- One of two parallel plates, 160 mm apart, that form the tilt lever of a 20 t loader. A solid web is welded between them, round the pivot and along the front arm.
- Datum: the lever's pivot; y forward, z up, mm.
- Pivot: a welded-in steel eye, 290 across. It bears up to 3,180 kN, shared by both plates.
- Tilt cylinder's pin, 150, at (−490, −340). Link's pin, 150, at (950, 455). The eyes on these pins are 150 wide and sit between the plates.
- Cylinder force up to 1,970 kN, shared by both plates, reversing with every bucket.
- Each pin is locked by a keeper on two M16 bolts, 72 apart, 93 from its axis, on the unloaded side: toward −28° at the cylinder, −65° at the link.
- A fixed tube, 300 across, has its axis at (120, −380); the lever swings past it, front end down, by up to 67° from the place given here.
- Rock falls on it.
- 120 a year.

The cylinder's force has to enter the lever through an eye. A boss welded into the plate would put all of it through a weld that reverses with every load. I make the plate thick enough to be its own eye: 70 mm of S355, where half the force bears with 985 kN / (70 × 150 mm²) = 94 MPa.

The outline is flame-cut: a 160 mm radius round the cylinder's pin, 150 mm round the link's, and 200 mm round the pivot, joined by long curves without notches. Beside the cylinder's pin, 170 mm of plate width remain, or 154 mm through a keeper's thread, at 91 MPa. Below the pivot, the 200 mm radius clears the fixed tube by 48 mm. The front arm's lower edge comes nearer: with the bucket rolled right back, 13 mm remain.

Both end eyes are cut small. They are bored to 150 mm in line once the lever is welded, and the keepers' threads are drilled from them. A 1 mm chamfer lets the pin start. Only the pivot has a welded eye, since a wide bearing is needed there. Its weld carries 1,590 kN in each plate, and can be laid only from the outer face, as the web shuts off the inner one. In a square-edged seat with a 2 mm gap, little more than a fillet would hold: with a 14 mm throat, 1,590 kN / (14 × π × 290 mm²) = 125 MPa, too much for a weld that reverses with every bucket. So the seat has a 35° bevel, 40 mm deep, from the outer face. Filled flush, it bears 1,590 kN / (40 × π × 290 mm²) = 44 MPa. The bevel is 28 mm wide at that face, and leaves 25 mm of plate outside it below the pivot. It makes the plates a left and a right, 60 a year of each; the program draws the right one.

CAD program (CadQuery, mm):

```python
"""Lever side. The end eyes are bored in the plate itself, in line after welding, so that the cylinder's 1970 kN enters it without a weld: each bears 94 MPa.
Drawn where it sits on the loader: y and z count from the floor under the hitch, and the lever's pivot is at (2050, 3900).
This is the right plate, with its outer face at x = 35. The left one is its mirror image."""

from math import asin, atan2, cos, pi, radians, sin
import cadquery as cq

LEVER_PIN = (2050, 3900)
LEVER_ROD_PIN = (1560, 3560)
LEVER_TIP = (3000, 4355)
LEVER_T = 70
LEVER_EYE_R = 160
GUSSET_ANGLE = 62
PIN_D = 150
STEER_PIN_D = 80
LEVER_PIN_D = 180
LEVER_BOSS_D = 290
WELD_GAP = 2
BEVEL_DEPTH, BEVEL_W = 40, 28  # 35 degrees, for the pivot eye's weld
SEAT_PLAY = 0.05
KEEPERS = {PIN_D: (63, 93, 36, 16), STEER_PIN_D: (31, 54, 26, 12), LEVER_PIN_D: (78, 108, 36, 16)}  # slot floor and bolt line from the axis, half the bolt pitch, thread


def about(centre, radius):
    """A corner of an outline that wraps round a centre."""
    return (*centre, radius, "about")


def toward(point, length, angle):
    return (point[0] + length * cos(radians(angle)), point[1] + length * sin(radians(angle)))


def contour(points):
    """A closed wire in (y, z) through filleted corners (u, v, radius) and corners about a centre."""
    at = [cq.Vector(p[0], p[1]) for p in points]
    hand = 1 if sum(a.cross(b).z for a, b in zip(at, at[1:] + at[:1])) > 0 else -1
    circles = [(c, hand * p[2] if len(p) == 4 else 0) for c, p in zip(at, points)]
    ways = [atan2((d - c).y, (d - c).x) - asin((s - r) / (d - c).Length) for (c, r), (d, s) in zip(circles, circles[1:] + circles[:1])]
    for i, p in enumerate(points):
        if len(p) == 3:
            turn = (ways[i] - ways[i - 1] + pi) % (2 * pi) - pi
            radius, middle = p[2] if turn > 0 else -p[2], ways[i - 1] + turn / 2
            circles[i] = (at[i] + cq.Vector(-sin(middle), cos(middle)) * (radius / cos(turn / 2)), radius)

    def touch(i, way):
        centre, radius = circles[i]
        return (centre.x + radius * sin(way), centre.y - radius * cos(way))

    wire = cq.Workplane("YZ").moveTo(*touch(0, ways[-1]))
    for i, (_, radius) in enumerate(circles):
        turn = (ways[i] - ways[i - 1]) % (2 * pi if radius > 0 else -2 * pi)
        wire = wire.threePointArc(touch(i, ways[i - 1] + turn / 2), touch(i, ways[i]))
        if i < len(circles) - 1:
            wire = wire.lineTo(*touch(i + 1, ways[i]))
    return wire.close()


def discs(centres, d):
    """Round cutters through the plate."""
    return cq.Workplane("YZ").pushPoints(centres).circle(d / 2).extrude(LEVER_T, both=True)


def keeper_bolts(d):
    _, line, half, _ = KEEPERS[d]
    return [(-half, line), (half, line)]


def seat(centre, d):
    """A hole that a boss is welded into. It is cut with a root gap, but for three flats, which are dressed until the boss goes in."""
    flats = cq.Workplane("YZ").polyline([toward(centre, d + 2 * SEAT_PLAY, angle) for angle in (90, 210, 330)]).close().extrude(LEVER_T, both=True)
    return discs([centre], d + 2 * WELD_GAP).intersect(flats)


LEVER_KEEPERS = {LEVER_ROD_PIN: GUSSET_ANGLE - 90, LEVER_TIP: -65}  # each keeper lies on the side of its eye that bears no load at breakout


def lever_side(bore):
    plate = contour([about(LEVER_ROD_PIN, LEVER_EYE_R), (1640, 3930, 600), (2150, 4370, 800), about(LEVER_TIP, 150), (2380, 4080, 300),
        about(LEVER_PIN, 200)]).extrude(LEVER_T / 2, both=True)
    root, face = LEVER_BOSS_D / 2 + WELD_GAP, LEVER_T / 2  # the seat is bevelled from the outer face, as the web shuts off the inner one
    bevel = (
        cq.Workplane("XY", origin=(0, *LEVER_PIN))
        .polyline([(face - BEVEL_DEPTH, 0), (face - BEVEL_DEPTH, root), (face, root + BEVEL_W), (face, 0)])
        .close()
        .revolve(360, (0, 0, 0), (1, 0, 0))
    )
    bolts = [toward(toward(at, v, angle), u, angle + 90) for at, angle in LEVER_KEEPERS.items() for u, v in keeper_bolts(PIN_D)]
    return (
        plate.cut(seat(LEVER_PIN, LEVER_BOSS_D))
        .cut(bevel)
        .cut(discs(list(LEVER_KEEPERS), bore))
        .cut(discs(bolts, 16))
    )


result = (
    lever_side(PIN_D)
    .edges("%CIRCLE")
    .filter(lambda edge: abs(edge.radius() - PIN_D / 2) < 0.01)
    .chamfer(1)
)
```
